A robot vacuum sweeps dirt from skirting boards with two spinning brushes, each needing one soft piece that joins three bristle tufts to a hard PC-ABS hub. Heights count from the floor, radii from the brush's axis. The hub is a dome, 13.5 mm in radius, with its tip at 7.5 mm and its rim at 18.5 mm. The tufts stand 120° apart; each has a root of 2 × 2.6 mm, 6 mm long, that ends at radius 34 mm and height 1.5 mm, and points 37° down. Its bristles go on for 38 mm. The robot's belly above is hollowed, from 17.8 mm at the axis to 10 mm at a radius of 41.5 mm, and has a 32.4 mm hole for the hub. It turns at 150 rpm; a snag brings 0.1 N m. Chair legs are hit all day. 600,000 a year.

The arms must give way at chair legs and spring back, thousands of times. TPU does this, and it bonds to the PC-ABS hub when moulded over it. The same shot encloses the tufts' roots, so nothing is glued or clamped.

Each arm is 4.4 mm wide and about 4 mm thick. That leaves 0.9 to 1 mm of TPU round a root. A snag on one tuft's end pulls with 0.1 / 0.064 = 1.6 N. At the bend, 40 mm further in, this gives 62 N mm, or about 5 MPa, which TPU takes with ease.

The arm leaves the hub's flank, then bends down toward the floor, and stays at least 1.5 mm below the belly's hollow. Its lower corner at the tip just brushes a hard floor and will wear a little.

Under the hub's tip the three arms meet in a ring, 9 mm inside and 13 mm outside, so they hold each other as well as the dome. The parting line follows the arms' backs.

The part in build123d (millimetres):

```python
"""Side brush arms."""

import math
from build123d import *

DRAFT = 0.7  # degrees, unless a call gives another; all solids of this piece are made with 0
HUB_R, HUB_TOP, HUB_TIP = 13.5, 18.5, 7.5
ARM_ROOT = (13.2, 15.4)
ARM_TIP = (34, 1.5)
ARM_DROOP = 37
ADD, CUT, KEEP = Mode.ADD, Mode.SUBTRACT, Mode.INTERSECT


def polar(r, degrees, centre=(0, 0)):
    return centre[0] + r * math.cos(math.radians(degrees)), centre[1] + r * math.sin(math.radians(degrees))


def discs(d, *spots, bore=0):
    with BuildSketch() as sketch:
        with Locations(*(spots or [(0, 0)])):
            Circle(d / 2)
            if bore:
                Circle(bore / 2, mode=CUT)
    return sketch.sketch


def pads(wide, long, *spots, r=0, angle=0):
    """Rectangles about the spots."""
    with BuildSketch() as sketch:
        with Locations(*(spots or [(0, 0)])):
            RectangleRounded(wide, long, r, rotation=angle) if r else Rectangle(wide, long, rotation=angle)
    return sketch.sketch


def outline(*corners):
    """A polygon; a corner (x, y, r) is rounded."""
    with BuildSketch() as sketch:
        points = [c[:2] for c in corners]
        turn = sum(a[0] * b[1] - a[1] * b[0] for a, b in zip(points, points[1:] + points[:1]))
        Polygon(*(points if turn > 0 else points[::-1]), align=None)
        for x, y, r in (c for c in corners if len(c) > 2):
            fillet(sketch.vertices().sort_by_distance((x, y, 0))[0], r)
    return sketch.sketch


def drafted(sketch, start, end, draft=DRAFT, plane=Plane.XY):
    """Solids that rise from the sketch at the height start and narrow toward end."""
    way, solids = math.copysign(1, end - start), []
    for face in sketch.faces():
        solid = Solid.extrude(face.moved(Pos(0, 0, start)), (0, 0, end - start))
        if draft:
            sides = [side for side in solid.faces() if abs(side.normal_at().Z) < 0.5]
            solid = solid.draft(sides, Plane((0, 0, start), z_dir=(0, 0, way)), draft)
        solids.append(solid.moved(plane.location))
    return solids


def rise(sketch, start, end, mode=ADD, draft=DRAFT, plane=Plane.XY):
    """Extrudes a sketch with draft: a wall or boss from its root to its tip."""
    add(drafted(sketch, start, end, draft, plane), mode=mode)


def turned(*corners, at=(0, 0), arc=360, start=0):
    """The solid that a profile of (r, z) corners sweeps about an upright axis."""
    profile = outline(*corners).face().moved(Plane.XZ.location)
    return Solid.revolve(profile, arc, Axis.Z).moved(Pos(*at) * Rot(0, 0, start))


def rings(d, bore, *spots):
    return discs(d, *spots, bore=bore)


def slab(sketch, start, end, mode=ADD, plane=Plane.XY):
    """Extrudes without draft: plates, low steps and bought parts."""
    rise(sketch, start, end, mode, 0, plane)


LENGTHWISE = Plane.XZ  # sketches of (x, z), extruded along -Y


def hub_dome(grow=0):
    return turned((0, HUB_TIP - grow), (6 + grow / 2, HUB_TIP - grow, 3), (HUB_R + grow, 13 - grow / 2, 6), (HUB_R + grow, HUB_TOP), (0, HUB_TOP))


def arm_edge(offset):
    """The upper (+) or lower (-) edge of a soft arm in (r, z), from its knee to its tip."""
    knee = polar(-12, -ARM_DROOP, ARM_TIP)
    return [(*polar(offset * 1.02, 90 - ARM_DROOP * 0.7, knee), 16 + offset), polar(offset, 90 - ARM_DROOP, ARM_TIP)]


def tuft_places():
    return [Rot(0, 0, 120 * k) * Pos(ARM_TIP[0], 0, ARM_TIP[1]) * Rot(0, 90 + ARM_DROOP, 0) for k in range(3)]


def tuft_root():
    return drafted(pads(2, 2.6), -6, 0, 0)[0]


arm = drafted(outline((5, ARM_ROOT[1]), ARM_ROOT, *arm_edge(2), *arm_edge(-2)[::-1], (12, 10.3, 4), (6, HUB_TIP - 0.6), (5, HUB_TIP - 0.6)), -2.2, 2.2, 0, LENGTHWISE)[0]
with BuildPart() as arms:
    add(hub_dome(0.9))
    slab(rings(13, 9), 0, HUB_TOP, KEEP)
    add([Rot(0, 0, 120 * k) * arm for k in range(3)])
    add(hub_dome(), mode=CUT)
    add([place * tuft_root() for place in tuft_places()], mode=CUT)

result = arms.part
```
